I need the middle body of a 1 kW servo motor, 87 mm long; z = 0 is its rear end and y points up.

It holds a steel core of 0.5 mm sheets, 122.18 mm across (-0.04/+0.07), from z = 26 to 71, against 14.3 N m with everything at 100 °C. End pieces enter both ends with 121.96 mm spigots 5 mm long, carrying O-rings. Each is held by four M6 screws at (-37, 57) and its quarter turns, reaching in up to 14 mm, and has a 6 mm dowel at (37, 57) standing out 5 mm.

Outside, stay within 130 mm square and clear M8 screw heads at (±51.3, ±51.3). On top, centred at z = 22, sits a connector base on a gasket 41.8 mm square: M3 screws at ±14.7 both ways, 4.5 mm feet at x ±15.4 and 8.5 mm either side along z, and an M4 earth screw at x = -12.5. Feet and earth need bare metal. A plug 17 mm wide and 5 mm along z drops through at z = 10. We build 10,000 a year.

The section is the same from end to end, so I extrude it in 6063-T6 and saw it to length. The corners come recessed for the bolt heads, and the M6 ports come as 4 mm holes, drilled true and tapped 16 mm deep at each end.

The bore is extruded at 120.6 mm and machined to 122 from the rear. The 0.7 mm step left at z = 71 stops the core. The undercut there is 0.4 mm long, shorter than one sheet is thick, so the bore grips every sheet.

The core sits 0.18 mm tight. At 100 °C aluminium outgrows steel by 0.11 mm, and the 0.07 mm left carries the torque by friction, with no pin. The smallest core in the widest bore keeps only 0.015 mm: the wall, 3.3 mm at its thinnest, then presses with some 0.4 N/mm², and at a friction of 0.1 that still holds over 30 N m. That makes the bore's ±0.015 mm the size to watch.

The plug's window is 21 x 13 mm and ends 6.5 mm behind the core, clear of the grip. The four feet and the earth screw get milled spot faces that stay unpainted. The dowel holes are 6.2 mm, since the spigots do the centring.

The part in FreeCAD (millimetres):

```python
"""Housing. z = 0 is its rear end; the joints, CORE_FRONT, POWER_Z and WINDOW_Z count from the motor's mounting face, at z = 102."""

import FreeCAD as App
import Part
from FreeCAD import Vector
from math import cos, radians, sin, tan

FRAME = 130
HALF = FRAME / 2
FLAT = 85  # each side, between the corner recesses
WAIST = 129  # across the floors of the corner recesses
EDGE_R = 1
BORE, LAND = 122, 120.6  # as bored, and as extruded: the stator stops on the land
UNDERCUT = (0.4, 0.1, 0.2)  # behind the land: length, depth, radius; shorter than a sheet is thick, so the bore grips them all
FRONT_JOINT, REAR_JOINT = -15, -102
HOUSING_LENGTH = FRONT_JOINT - REAR_JOINT
GROOVE_W, GROOVE_FIRST, GROOVE_PITCH = 3.5, 21.75, 5
GROOVE_DEPTHS = (4, 6, 4.5)
PORT_AT = (-37, 57)  # one of four screw ports, in a pinwheel
PORT_D, PORT_THREAD = 4, 16  # extruded small, and drilled true to the bore at both ends
DOWEL_SEAT = (6.2, 6.5)
SPIGOT_H = 5
LEAD_IN = (0.5, 0.9)  # radial and axial, where an O-ring enters
WINDOW, WINDOW_Z = (21, 13, 3.5), -89  # over the power plug, behind the shrink seat: width, length, corner radius
EARTH_X, EARTH_SPOT = -12.5, (9, 0.3)  # the earth screw under the pedestal, and its bare spot face
CHAMFER, NOSE = 0.5, 0.4
PITCH = {2.5: 0.45, 3: 0.5, 4: 0.7, 6: 1}
POWER_Z = -80
POWER_SCREWS = 29.4
FOOT_AT = (15.4, 8.5)
FOOT_SPOT = (4.9, 0.5)
CORE_FRONT = -31


def polar(r, angle):
    return r * cos(radians(angle)), r * sin(radians(angle))


def turned(point, angle):
    c, s = polar(1, angle)
    return point[0] * c - point[1] * s, point[0] * s + point[1] * c


def four(point):
    return [turned(point, 90 * k) for k in range(4)]


def square(side):
    return four((side / 2, side / 2))


PORTS = four(PORT_AT)
SPARE_PORTS = four((-PORT_AT[0], PORT_AT[1]))
DOWEL_AT = SPARE_PORTS[0]
FEET = [(a * FOOT_AT[0], b * FOOT_AT[1]) for a in (-1, 1) for b in (-1, 1)]


def outline(corners):
    """A face through corners (a, b) or (a, b, radius)."""
    points = [Vector(c[0], c[1], 0) for c in corners]
    bends = []
    for i, corner in enumerate(corners):
        p = points[i]
        if len(corner) > 2:
            radius = corner[2]
            back = (points[i - 1] - p).normalize()
            ahead = (points[(i + 1) % len(points)] - p).normalize()
            half_angle = back.getAngle(ahead) / 2
            start = p + back * (radius / tan(half_angle))
            middle = p + (back + ahead).normalize() * (radius / sin(half_angle) - radius)
            end = p + ahead * (radius / tan(half_angle))
            bends.append((start, middle, end))
        else:
            bends.append((p,))
    edges = []
    for i, bend in enumerate(bends):
        edges.append(Part.LineSegment(bends[i - 1][-1], bend[0]).toShape())
        if len(bend) > 1:
            edges.append(Part.Arc(*bend).toShape())
    return Part.Face(Part.Wire(edges))


def rounded_rectangle(width, length, radius):
    a, b = width / 2, length / 2
    return outline([(-a, -b, radius), (a, -b, radius), (a, b, radius), (-a, b, radius)])


def upright(face):
    """The face turned from the XY plane to the XZ plane."""
    return face.rotated(Vector(0, 0, 0), Vector(1, 0, 0), 90)


def ring(corners):
    """A section through the axis, from corners (r, z) or (r, z, radius), revolved."""
    return upright(outline(corners)).revolve(Vector(0, 0, 0), Vector(0, 0, 1), 360)


def frame_body():
    """The body's cross: four flats, and corners recessed for the mounting bolts."""
    wide = Part.makeBox(FRAME, FLAT, HOUSING_LENGTH, Vector(-HALF, -FLAT / 2, 0))
    tall = Part.makeBox(FLAT, FRAME, HOUSING_LENGTH, Vector(-FLAT / 2, -HALF, 0))
    waist = Part.makeCylinder(WAIST / 2, HOUSING_LENGTH)
    cross = wide.multiFuse([tall, waist]).removeSplitter()
    return cross.makeFillet(EDGE_R, [e for e in cross.Edges if e.BoundBox.ZLength > HOUSING_LENGTH - 0.01])


def housing_extrusion(bore):
    """The extrusion. The top has two grooves a side, to leave room for the pedestal."""
    grooves = []
    for turn in range(0, 360, 90):
        for k, depth in enumerate(GROOVE_DEPTHS):
            if turn or k:
                for side in (-1, 1):
                    groove = rounded_rectangle(GROOVE_W, 2 * depth, 0.8).extrude(Vector(0, 0, HOUSING_LENGTH))
                    groove.translate(Vector(side * (GROOVE_FIRST + k * GROOVE_PITCH), HALF, 0))
                    grooves.append(groove.rotated(Vector(0, 0, 0), Vector(0, 0, 1), turn))
    body = frame_body().cut(grooves)
    mouths = []
    for e in body.Edges:
        x, y = abs(e.CenterOfMass.x), abs(e.CenterOfMass.y)
        if e.BoundBox.ZLength > HOUSING_LENGTH - 0.01 and max(x, y) > HALF - 0.01 and min(x, y) < FLAT / 2 - 2:
            mouths.append(e)
    body = body.makeFillet(0.4, mouths)
    holes = [Part.makeCylinder(bore / 2, HOUSING_LENGTH)]
    holes += [Part.makeCylinder(PORT_D / 2, HOUSING_LENGTH, Vector(x, y, 0)) for x, y in PORTS + SPARE_PORTS]
    return body.cut(holes)


SEAT_DEPTH = SPIGOT_H + 1  # of the bores that take a spigot
PEDESTAL_Z = POWER_Z - REAR_JOINT
PORT_DEPTH = PORT_THREAD + 3 * PITCH[6]


def stator_seat():
    """Corners (r, z) from the bore's lead-in to the land, with the undercut that lets the first sheet lie flat."""
    r, floor, (length, depth, radius) = BORE / 2, CORE_FRONT - REAR_JOINT, UNDERCUT
    return [(r, LEAD_IN[1]), (r, floor - length), (r + depth, floor - length + depth), (r + depth, floor, radius), (r - 2, floor)]


def pedestal_hole(d, depth, point):
    """A hole into the top flat, at a point counted from the pedestal's centre."""
    return Part.makeCylinder(d / 2, depth, Vector(point[0], HALF, PEDESTAL_Z - point[1]), Vector(0, -1, 0))


r, (radial, axial), front = BORE / 2, LEAD_IN, HOUSING_LENGTH
housing = housing_extrusion(LAND)
housing = housing.cut(ring([(r - 2, 0), (r + radial, 0), *stator_seat()]))
housing = housing.cut(ring([(r - 2, front), (r + radial, front), (r, front - axial), (r, front - SEAT_DEPTH, NOSE), (r - 2, front - SEAT_DEPTH)]))

for end, inward in ((0, Vector(0, 0, 1)), (HOUSING_LENGTH, Vector(0, 0, -1))):
    for x, y in PORTS:
        housing = housing.cut(Part.makeCylinder((6 - PITCH[6]) / 2, PORT_DEPTH, Vector(x, y, end), inward))
        housing = housing.cut(Part.makeCylinder(6 / 2, PORT_THREAD, Vector(x, y, end), inward))
    housing = housing.cut(Part.makeCylinder(DOWEL_SEAT[0] / 2, DOWEL_SEAT[1], Vector(*DOWEL_AT, end), inward))

window_z = WINDOW_Z - REAR_JOINT
window = upright(rounded_rectangle(*WINDOW)).extrude(Vector(0, -8, 0))
window.translate(Vector(0, HALF, window_z))
housing = housing.cut(window)
rim = []
for e in housing.Edges:
    c = e.CenterOfMass
    if abs(c.y - HALF) < 0.01 and abs(c.x) < WINDOW[0] / 2 + 0.01 and abs(c.z - window_z) < WINDOW[1] / 2 + 0.01:
        rim.append(e)
housing = housing.makeChamfer(CHAMFER, rim)

for point in square(POWER_SCREWS):
    housing = housing.cut(pedestal_hole(3, 8, point))
for point in FEET:
    housing = housing.cut(pedestal_hole(*FOOT_SPOT, point))
housing = housing.cut(pedestal_hole(4, 8, (EARTH_X, 0)))
housing = housing.cut(pedestal_hole(*EARTH_SPOT, (EARTH_X, 0)))

result = housing
Part.show(result)
```
